When a switch is plugged onto a live busway, its enclosure must be earthed before any live contact touches. Two plates on the enclosure's back do this, one against the inside of each busway rail. Distances are from the outlet's centre line, and from the enclosure's back wall toward the busway.

- Rail: its flat inside face is 91 mm from the centre line and runs from 0 to 48 mm deep.
- Back wall: bare steel at the joint, with two M6 threads 36 mm apart along the rail, 76 mm from the centre line.
- Sequence: the live contacts grip only over the last 20 mm of travel. Earth must make at least 30 mm before home.
- The plate must find its own way past the rail's front edge and keep pressing when home.
- Depth available: 43 mm.
- Indoors, 3,000 a year.

The plate is conductor and spring in one, which points to phosphor bronze. It is 1.5 mm thick, laser-cut, bent and tinned, so that both its joint with the wall and its rubbing face stay conductive.

A flange takes the two M6 screws. From it a leg runs back along the rail, leaning outward to a knee 31 mm deep. The slope beyond the knee meets the rail first, so earth makes more than 31 mm before the plug is home, at least 11 mm ahead of the live contacts.

Left free, the knee would stand 1.4 mm beyond the rail's face. The rail presses it back by that much, and this gives the contact force. Over a 31 mm arm the strain is about 3 x 1.4 x 0.75 / 31² = 0.3 %, which spring-hard bronze takes without setting.

Past the knee the end turns inward again and enters the rails with 3 mm to spare, so it slides in and does not catch. Bends have a 3 mm inside radius, twice the thickness, to avoid cracks. The plate is 60 mm wide.

CAD program (CadQuery, mm):

```python
"""Ground plate.

y runs out from the outlet's centre line. z = 0 lies on the back wall's outer face, and the busway is toward -z.
"""

import cadquery as cq

SHEET = 1.5
M6_HOLE = 6.6
RAIL_IN = 91
GROUND_W = 60
GROUND_SCREW_Y = 76
GROUND_PITCH = 36
SIDES = (-1, 1)


def strip(points, t):
    """Outer and inner sides of bent sheet about its middle line, with sharp bends."""
    points = [cq.Vector(y, z, 0) for y, z in points]
    runs = [(b - a).normalized() for a, b in zip(points, points[1:])]
    normals = [cq.Vector(-d.y, d.x, 0) for d in runs]
    mitres = [
        (m + n) * (t / 2 / (1 + m.dot(n)))
        for m, n in zip(normals[:1] + normals, normals + normals[-1:])
    ]
    outer = [((p + m).x, (p + m).y) for p, m in zip(points, mitres)]
    inner = [((p - m).x, (p - m).y) for p, m in zip(points, mitres)]
    return outer, inner


def holes(d, places, reach=6):
    return cq.Workplane("XY").pushPoints(places).circle(d / 2).extrude(reach, both=True)


outer, inner = strip(
    [
        (GROUND_SCREW_Y - 10, -SHEET / 2),
        (RAIL_IN - 2.5, -SHEET / 2),
        (RAIL_IN + 0.8, -32),
        (RAIL_IN - 4, -40),
    ],
    SHEET,
)
plate = cq.Workplane("YZ").polyline(outer + inner[::-1]).close().extrude(GROUND_W / 2, both=True)

# bends
for side, radius in ((outer, 3 * SHEET), (inner, 2 * SHEET)):
    for y, z in side[1:-1]:
        plate = plate.edges(cq.selectors.NearestToPointSelector((0, y, z))).fillet(radius)

plate = plate.cut(holes(M6_HOLE, [(s * GROUND_PITCH / 2, GROUND_SCREW_Y) for s in SIDES]))

result = plate
```
